Wanted: the panel of an outdoor parcel locker's door, for an opening 344 mm wide and 128 mm high between steel bars 22 mm deep. Its face is flush with the bars' front.

- It turns 105° on an upright axis, 14 mm from the hinge-side bar and 8.5 mm behind the face.
- Sprung hinge pins come in barrels 8 mm thick and 34 mm long, pressed in from head and foot. Their collars, 2 mm high, carry the door; leave 1 mm of play.
- A stay's screw is turned through the head with a key, 88 mm from the axis and 11 mm behind the face.
- A glued seal, 10 mm wide, fills the 20 mm between the panel's back and a sheet 22 mm behind the face.
- A hook, a lug and two barrel supports are welded inside.
- People may push its free edge with 100 N.
- Sun, rain and frost.
- 2,000 a year.

I fold it as a shallow pan from 2 mm aluminium 5052-H32, which bends without cracking, welds and resists weather. The four flanges stiffen the face and give the hinge its seats.

The face is 338 x 123 mm. That leaves 3 mm at each side, 2 mm below for the collar, and 3 mm above for collar and play.

The flanges differ in depth. Head and foot have 18.5 mm, so that 5 mm of metal remains behind the 5 mm key hole. The sides have only 14 mm. On the hinge side, an 18.5 mm flange would swing its edge inward on a radius of 14.9 mm and strike the sheet behind, which is 13.5 mm from the axis; at 14 mm deep it swings on 12.3.

The barrels' 8 mm holes go through head and foot. They are reamed in line after the inner pieces are welded in, because welding pulls the pan slightly. The corners stay open, which spares a weld and drains them.

The part in CadQuery (millimetres):

```python
"""Small door."""

import cadquery as cq

PITCH = 350
BAR_T = 6
SMALL_H = 128
DOOR_T, DOOR_DEPTH, DOOR_GAP, DOOR_LIFT, DOOR_PLAY = 2, (14, 18.5), 3, 2, 1  # DOOR_DEPTH: flanges at the sides, and at head and foot
DOOR_W = PITCH - BAR_T - 2 * DOOR_GAP
HINGE_X = 11 - DOOR_W / 2
HINGE_IN = 8.5
DOOR_BUSH_D = 8
STAY_PIVOT = (88, 2.5)
STAY_SHOULDER = (5, 2)


def folded(plane, x, depth, t, length):
    """Sheet bent at an inner radius of its thickness: a channel from -x to x on the plane, its flanges along the plane's y."""
    bend = 2 * t
    return (
        cq.Workplane(plane)
        .moveTo(-x, depth)
        .lineTo(-x, bend)
        .tangentArcPoint((bend - x, 0), relative=False)
        .lineTo(x - bend, 0)
        .tangentArcPoint((x, bend), relative=False)
        .lineTo(x, depth)
        .lineTo(x - t, depth)
        .lineTo(x - t, bend)
        .tangentArcPoint((x - bend, t), relative=False)
        .lineTo(bend - x, t)
        .tangentArcPoint((t - x, bend), relative=False)
        .lineTo(t - x, depth)
        .close()
        .extrude(length / 2, both=True)
    )


def door(height):
    """A folded pan about the middle of its face, y inward."""
    x, z, bend, (side, head) = DOOR_W / 2, height / 2, 2 * DOOR_T, DOOR_DEPTH
    sides = folded("XY", x, side, DOOR_T, 2 * (z - bend))
    ends = folded("ZY", z, head, DOOR_T, 2 * (x - bend))
    bushes = cq.Workplane("XY").center(HINGE_X, HINGE_IN).circle(DOOR_BUSH_D / 2).extrude(z, both=True)
    stay = (
        cq.Workplane("XY", origin=(HINGE_X + STAY_PIVOT[0], HINGE_IN + STAY_PIVOT[1], z))
        .circle(STAY_SHOULDER[0] / 2)
        .extrude(8, both=True)
    )  # for the key of the stay's screw
    return sides.union(ends).cut(bushes).cut(stay)


result = door(SMALL_H - 2 * DOOR_LIFT - DOOR_PLAY)
```
